Please design the upper arm of a 26 kg depalletizing robot, which joins shoulder and elbow on one side of the machine. Both gear outputs present faces in one plane, with their axes 680 mm apart. The shoulder's spigot is 180 mm across, with twelve M12 threads on a 150 circle, in steps of 22.5° with the four places at 45° to the line between the axes left out; the elbow's is 124, with twelve M8 on 100. Peak torque is 4,000 N m at the shoulder and 1,500 at the elbow.

Two end-stop buffers (50 across, 40 high, M8 studs) travel with the arm, facing opposite ways. They sit at radius 167 about the shoulder, 33 mm inside the output plane, 14° either side of a line 6° forward of the elbow. Each absorbs 300 J over 20 mm. The arm also strikes the forearm's buffers (32 across) at radius 114 about the elbow, 23 mm inside the plane, 29° behind the line to the shoulder. Its mass loads the shoulder motor. Indoors, 400 yearly.

Every kilogram here costs shoulder torque, so I take A356-T6 rather than iron. A hollow sand casting, with its core carried through two windows in the inner face, suits 400 a year.

The beam is a closed box about 105 mm deep with 10 mm walls, 9 at the sides, 144 mm wide at the waist and swelling into a hub at each end. Under the peak torques it bends at about 18 MPa, so stiffness matters more than strength.

Shallow bores, 4 mm deep, centre both gear outputs. The screws go in from outside through deep recesses. Their counterbores are 21 and 16 mm across, wide enough for hardened washers that keep the heads from sinking into the aluminium.

A cast block about 40 mm thick carries the shoulder's buffers. The mean stop force is 300 J / 0.02 m = 15 kN, but polyurethane squeezed to half its height peaks at nearly three times that. Some 45 kN bends the block's root at about 94 MPa, against a yield of at least 165. A smaller block, about 24 mm thick, strikes the buffers at the elbow. Both blocks are cast on, so neither can work loose.

CAD program (build123d, mm):

```python
"""Link arm. Origin on the shoulder's axis (A2), z toward the elbow's (A3), x forward, y inward; both gear outputs' faces lie at y = -90."""

from collections import namedtuple
from functools import cache
from math import acos, asin, copysign, cos, degrees, pi, radians, sin, tan
from build123d import *

LINK_L = 680  # A2 to A3
DRAFT = tan(radians(1.5))
PITCH = {3: 0.5, 4: 0.7, 5: 0.8, 6: 1, 8: 1.25, 10: 1.5, 12: 1.75, 16: 2, 20: 2.5}
CLEAR = {3: 3.4, 4: 4.5, 5: 5.5, 6: 6.6, 8: 9, 10: 11, 12: 13.5, 20: 22}
POINT = tan(radians(20))  # height of a 140 degree drill point over its radius
SLIP_FIT = 0.02
LEAD_IN = 0.5
Holes = namedtuple("Holes", "name plane spots d depth kind sink cone over fine", defaults=("through", None, 0, 0, 0))


def tap_pitch(holes):
    return holes.fine or PITCH[holes.d]


def facing(way, at):
    """The plane at that coordinate which looks along way. Spots are (x, y) on z planes, (x, z) on y planes, (y, z) on x planes."""
    normal = Vector(*(float(way[0] + "1") * (way[1] == k) for k in "xyz"))
    return Plane(Vector(*(at * (way[1] == k) for k in "xyz")), (0, 1, 0) if way[1] == "x" else (1, 0, 0), normal)


def spot(plane, u=0, v=0):
    """That plane with its origin moved to the spot (u, v)."""
    up = plane.y_dir if max(plane.y_dir, key=abs) > 0 else -plane.y_dir
    return Plane(plane.origin + plane.x_dir * u + up * v, plane.x_dir, plane.z_dir)


def polar(r, angle, about=(0, 0)):
    return about[0] + r * cos(radians(angle)), about[1] + r * sin(radians(angle))


def circle(pcd, count, start=0, about=(0, 0)):
    return [polar(pcd / 2, start + 360 * k / count, about) for k in range(count)]


def turn(section, plane=Plane.XY, mode=Mode.ADD):
    """Revolves a half section (r, z) about the plane's normal."""
    with BuildSketch(Plane(plane.origin, plane.x_dir, -plane.y_dir)) as half:
        with BuildLine():
            Polyline(*section, close=True)
        make_face()
    revolve(half.sketch.faces(), Axis(plane.origin, plane.z_dir), mode=mode)


def boss(plane, d, height, mode=Mode.ADD, draft=DRAFT):
    """A drafted boss whose top, d across, lies in the plane."""
    turn([(0, 0), (d / 2, 0), (d / 2 + height * draft, -height), (0, -height)], plane, mode)


def bore(plane, *steps):
    """Cuts a stepped seat (diameter, depth) into the plane, with a lead-in at each mouth."""
    section, top = [(0, 0)], 0
    for d, depth in steps:
        section += [(d / 2 + LEAD_IN, -top), (d / 2, -top - LEAD_IN), (d / 2, -depth)]
        top = depth
    turn(section + [(0, -top)], plane, Mode.SUBTRACT)


def drilled_depth(holes):
    """How deep the full diameter of the drill goes under a blind thread or reamed seat."""
    return holes.depth + (2.5 * tap_pitch(holes) if holes.kind == "tap" else 0 if holes.kind == "blind" else 2)


def drill(*sets):
    for holes in sets:
        r, top = holes.d / 2, holes.over
        section = [(0, top), (r, top)]
        if holes.sink:
            section = [(0, top), (holes.sink[0] / 2, top), (holes.sink[0] / 2, -holes.sink[1]), (r, -holes.sink[1])]
        if holes.cone:
            section = [(0, 0), (holes.cone / 2, 0), (r, r - holes.cone / 2)]
        section.append((r, -holes.depth))
        if holes.kind in ("tap", "ream"):
            core, end = r - (tap_pitch(holes) / 2 if holes.kind == "tap" else 0.125), drilled_depth(holes)
            section += [(core, -holes.depth), (core, -end), (0, -end - core * POINT)]
        else:
            section.append((0, -holes.depth - r * POINT * (holes.kind == "blind")))
        with BuildPart(mode=Mode.PRIVATE) as tool:
            turn(section)
        add([spot(holes.plane, *p).location * tool.part for p in holes.spots], mode=Mode.SUBTRACT)


def outline(points, plane=Plane.XY):
    """A polygon whose corners (u, v) or (u, v, radius) are sharp or rounded."""
    with BuildSketch(plane) as sketch:
        with BuildLine():
            Polyline(*[p[:2] for p in points], close=True)
        make_face()
        for u, v, r in (p for p in points if len(p) > 2):
            fillet(sketch.vertices().sort_by_distance((u, v, 0))[0], r)
    return sketch.sketch.face()


def wrapped(discs, plane=Plane.XY):
    """The outline of a band drawn tight round discs (u, v, radius), which are listed anticlockwise."""
    spans = []
    for a, b in zip(discs, discs[1:] + discs[:1]):
        way = Vector(b[0] - a[0], b[1] - a[1])
        out = way.normalized().rotate(Axis.Z, -acos((a[2] - b[2]) / way.length) * 180 / pi)
        spans.append((Vector(a[:2]) + out * a[2], Vector(b[:2]) + out * b[2]))
    with BuildSketch(plane) as sketch:
        with BuildLine():
            for (a, b), (c, _) in zip(spans, spans[1:] + spans[:1]):
                Line(a, b)
                TangentArc(b, c, tangent=b - a)
        make_face()
    return sketch.sketch.face()


def rounded(width, height, r, plane=Plane.XY):
    with BuildSketch(plane) as sketch:
        RectangleRounded(width, height, r)
    return sketch.sketch.face()


def inset(face, by):
    return Face(face.outer_wire().offset_2d(-by, Kind.INTERSECTION))


Reducer = namedtuple("Reducer", "od flange pilot pilot_l back back_l nose nose_z out out_z hole pcd count screw sunk out_spots out_screw cord throat ports", defaults=(0, (), ()))
MAIN_RV = Reducer(238, 26, 202, 15, 190, 59, 200, 39, 180, 45, 36, 221, 16, 10, 0, [p for k, p in enumerate(circle(150, 16)) if k % 4 != 2], 12, 2, [(47, 40)], [(80, -46)])
ELBOW_RV = Reducer(183, 18, 150, 12, 138, 46, 140, 19, 124, 24, 36, 167, 12, 8, 8.5, circle(100, 12), 8, 2, [(52, 7), (44, 11)], [(180, 9), (30, 9)])
DOWEL_AT = {"A1": 90, "A2": -67.5, "A3": -90}
DOWEL_D = 8
Stop = namedtuple("Stop", "r buffer lug dog y at ends", defaults=(0, 0, 0, ()))
A2_STOP = Stop(167, (50, 40), 24, 40, -57, 84, (126, -28))  # its dog carries the buffers
A3_STOP = Stop(114, (32, 32), 22, 24, -67, -119, (-63, 49))  # its lugs carry them
STUD_D, STUD_L = 8, 10


def buffer_places(stop, about, on_link=False):
    """For each buffer of a level axis as it is met: its middle, the way outward, and the way from dog to lug."""
    half = degrees(asin((stop.dog + stop.buffer[1]) / 2 / stop.r))
    turns = [((stop.at if on_link else end) + side * half, side) for end, side in zip(stop.ends, (1, -1))]
    return [(Vector(polar(stop.r, a, about)), Vector(polar(1, a)), Vector(polar(side, a + 90))) for a, side in turns]


def buffer_tap(origin, normal):
    return Holes("buffer", Plane(origin, z_dir=normal), [(0, 0)], STUD_D, STUD_L + 3, "tap")


def buffer_taps(stop, about, on_link=False):
    """In the faces of the lugs or of the dog, which lean by the draft."""
    side = 1 if on_link else -1
    feet = [(middle - way * (side * stop.buffer[1] / 2), way) for middle, _, way in buffer_places(stop, about, on_link)]
    return [buffer_tap((at.X, stop.y, at.Y), Vector(way.X, DRAFT, way.Y) * side) for at, way in feet]


def stop_dog(stop, about, top):
    """It stands on the link arm's inner face, up to y = top."""
    r, face = stop.buffer[0] / 2 + 1, stop.buffer[1] / 2 + (LINK_Y - stop.y) * DRAFT
    points = [middle + out * (side * u) - way * face for (middle, out, way), side in zip(buffer_places(stop, about, True), (1, -1)) for u in (r, -r)]
    foot = outline([(p.X, p.Y, 3) for p in points], Plane.XZ.offset(-LINK_Y))
    with BuildPart() as dog:
        loft([foot, Pos(0, top - LINK_Y, 0) * inset(foot, (top - LINK_Y) * DRAFT)], ruled=True)
    return dog.part


LINK_Y, CARRIER_Y = -86, -90  # the link arm's inner face, and the carriers' faces in it
ELBOW = (0, LINK_L)
LINK_ROOT, LINK_HEAD, LINK_HUB = 110, 89, 124
LINK_WAIST, LINK_WAIST_Z = 72, 490
LINK_FACE = [(-108, -130), (-186, 160), (-193, 330), (-187, 490), (-126, 790)]  # y of the outer face at z
LINK_DEEP, LINK_TAPER, LINK_EDGE = -200, 5, 14
LINK_WALL, LINK_ROOM, LINK_WINDOWS, LINK_WINDOW = 10, (104, 548), (244, 493), 64
DOG_TOPS, DOG_PAD = (-31, -57), (70, 24)  # y to which the dogs of A2 and A3 stand; width and thickness of the wall under that of A2
A2_BUFFER_TAPS = buffer_taps(A2_STOP, (0, 0), on_link=True)
SHOULDER_RECESS, SHOULDER_FLOOR = 176, -116
ELBOW_RECESS, ELBOW_FLOOR = [(0, LINK_L, 62), (0, LINK_L - 84, 34)], -112
LINK_PADS, PAD_X = [(157, -191), (501, -191)], 16  # z and y of the pads for hose brackets, and x of their holes
HUB_PADS, HUB_PAD_Y = [(3, 48), (-42, 26)], -110  # angle and length of the flats on the hub's rim, and where they end
HEAD_BOSSES = [(71, 122, 22, -150), (85, 90, 16, -112)]  # radius, angle, diameter and y of the bosses on the head
LINK_CLIP = (22, 290)
COVER_SPOTS = circle(150, 4, 45)
LINK_PILOTS = [(facing("+y", LINK_Y), (MAIN_RV.out, LINK_Y - CARRIER_Y)), (spot(facing("+y", LINK_Y), *ELBOW), (ELBOW_RV.out, LINK_Y - CARRIER_Y))]
LINK_HOLES = [Holes("A2 carrier", facing("-y", SHOULDER_FLOOR), MAIN_RV.out_spots, CLEAR[12], CARRIER_Y - SHOULDER_FLOOR, sink=(21, 15)),
              Holes("A3 carrier", facing("-y", ELBOW_FLOOR), [(x, z + LINK_L) for x, z in ELBOW_RV.out_spots], CLEAR[8], CARRIER_Y - ELBOW_FLOOR, sink=(16, 11)),
              Holes("shoulder cover", facing("-y", SHOULDER_FLOOR), COVER_SPOTS, 4, 11, "tap"),
              Holes("elbow cap", facing("-y", ELBOW_FLOOR), [ELBOW], 10, 13, "tap"),
              *[Holes("bracket pad", facing("-y", y), [(-PAD_X, z), (PAD_X, z)], 8, 18, "tap through", cone=9) for z, y in LINK_PADS],
              Holes("harness clip", facing("+y", LINK_Y), [LINK_CLIP], 6, LINK_WALL + 2, "tap through")]
LINK_EARTH = Holes("earth screw", facing("+y", LINK_Y), [(40, 385)], 6, LINK_WALL + 2, "tap through")
LINK_DRAIN = Holes("drain", facing("+y", LINK_Y), [(-PAD_X, LINK_PADS[0][0])], 7, DOG_PAD[1] + 2)  # also passes a screw of the fixture
LINK_GAUGES = Holes("zero gauge", facing("+y", LINK_Y), [polar(MAIN_RV.pcd / 2, DOWEL_AT["A2"]), polar(ELBOW_RV.pcd / 2, DOWEL_AT["A3"], ELBOW)], DOWEL_D + SLIP_FIT, 34, "ream through")


def link_outline(y, less):
    root, head, waist = LINK_ROOT - less, LINK_HEAD - less, LINK_WAIST - less
    with BuildSketch(Plane.XZ.offset(-y)) as sketch:
        with BuildLine():
            for z, r in ((0, root), (LINK_L, head)):  # a hollow arc from the waist runs into each end
                sweep_r = ((z - LINK_WAIST_Z) ** 2 + waist ** 2 - r ** 2) / (2 * (r - waist))
                x, rise, _ = Vector(waist + sweep_r, LINK_WAIST_Z - z).normalized()
                for side in (-1, 1):
                    TangentArc((side * waist, LINK_WAIST_Z), (side * x * r, z + rise * r), tangent=(0, z - LINK_WAIST_Z))
                ThreePointArc((-x * r, z + rise * r), (0, z - copysign(r, rise)), (x * r, z + rise * r))
        make_face()
    return sketch.sketch.face()


def link_beam(wall):
    with BuildPart() as beam:
        extrude(link_outline(LINK_Y - wall, wall), LINK_Y - LINK_DEEP, taper=LINK_TAPER)
        with BuildSketch(Plane.YZ):
            with BuildLine():
                foot, *middle, head = [(y + wall, z) for y, z in LINK_FACE]
                crown = ThreePointArc(*middle)
                TangentArc(crown @ 0, foot, tangent=-(crown % 0))
                TangentArc(crown @ 1, head, tangent=crown % 1)
                Polyline(head, (-260, head[1]), (-260, foot[1]), foot)
            make_face()
        extrude(amount=150, both=True, mode=Mode.SUBTRACT)
        fillet(beam.edges().filter_by(GeomType.LINE, reverse=True).filter_by(lambda e: e.bounding_box().max.Y < LINK_Y - 10), LINK_EDGE - wall)
        if wall:
            fillet(beam.faces().sort_by(Axis.Y)[-1].edges(), 3)
    return beam.part


@cache
def link_casting():
    with BuildPart() as link:
        add(link_beam(0))
        turn([(0, LINK_Y), (LINK_HUB, LINK_Y), (LINK_HUB - 1, -106), (LINK_HUB - 6, -112), (96, -121), (0, -121)], facing("+y", 0))
        for stop, about, top in zip((A2_STOP, A3_STOP), ((0, 0), ELBOW), DOG_TOPS):
            add(stop_dog(stop, about, top))
        for z, y in LINK_PADS:
            loft([rounded(62 + more, 30 + more, 14 + more / 2, spot(facing("-y", y + more), 0, z)) for more in (0, 8)])
        boss(facing("+y", SHOULDER_FLOOR), SHOULDER_RECESS, 90, Mode.SUBTRACT, 0.035)
        loft([wrapped([(x, z, r + more) for x, z, r in ELBOW_RECESS], Plane.XZ.offset(-y)) for y, more in ((ELBOW_FLOOR, 0), (LINK_DEEP, 4))], mode=Mode.SUBTRACT)
        for angle, length in HUB_PADS:
            pad = spot(facing("-y", LINK_Y), *polar(LINK_HUB - 8, angle)).rotated((0, -angle, 0))
            extrude(rounded(24, length, 4, pad), LINK_Y - HUB_PAD_Y, taper=2)
        for r, angle, d, y in HEAD_BOSSES:
            boss(spot(facing("-y", y), *polar(r, angle, ELBOW)), d, LINK_Y - y)
    return link.part


@cache
def link_room():
    with BuildPart() as room:
        add(link_beam(LINK_WALL))
        extrude(rounded(260, LINK_ROOM[1] - LINK_ROOM[0], 70, spot(facing("-y", 0), 0, sum(LINK_ROOM) / 2)), 250, mode=Mode.INTERSECT)
        extrude(rounded(2 * DOG_PAD[1], DOG_PAD[0], 10, spot(Plane.YZ, LINK_Y, A2_STOP.r)), LINK_HUB, both=True, mode=Mode.SUBTRACT)
        for z in LINK_WINDOWS:
            boss(spot(facing("+y", LINK_Y + 40), 0, z), LINK_WINDOW - 3, 60, draft=0.04)
    return room.part


with BuildPart() as link:
    add(link_casting())
    add(link_room(), mode=Mode.SUBTRACT)
    for seat in LINK_PILOTS:
        bore(*seat)
    drill(*LINK_HOLES, *A2_BUFFER_TAPS, LINK_EARTH, LINK_DRAIN, LINK_GAUGES)

result = link.part
```
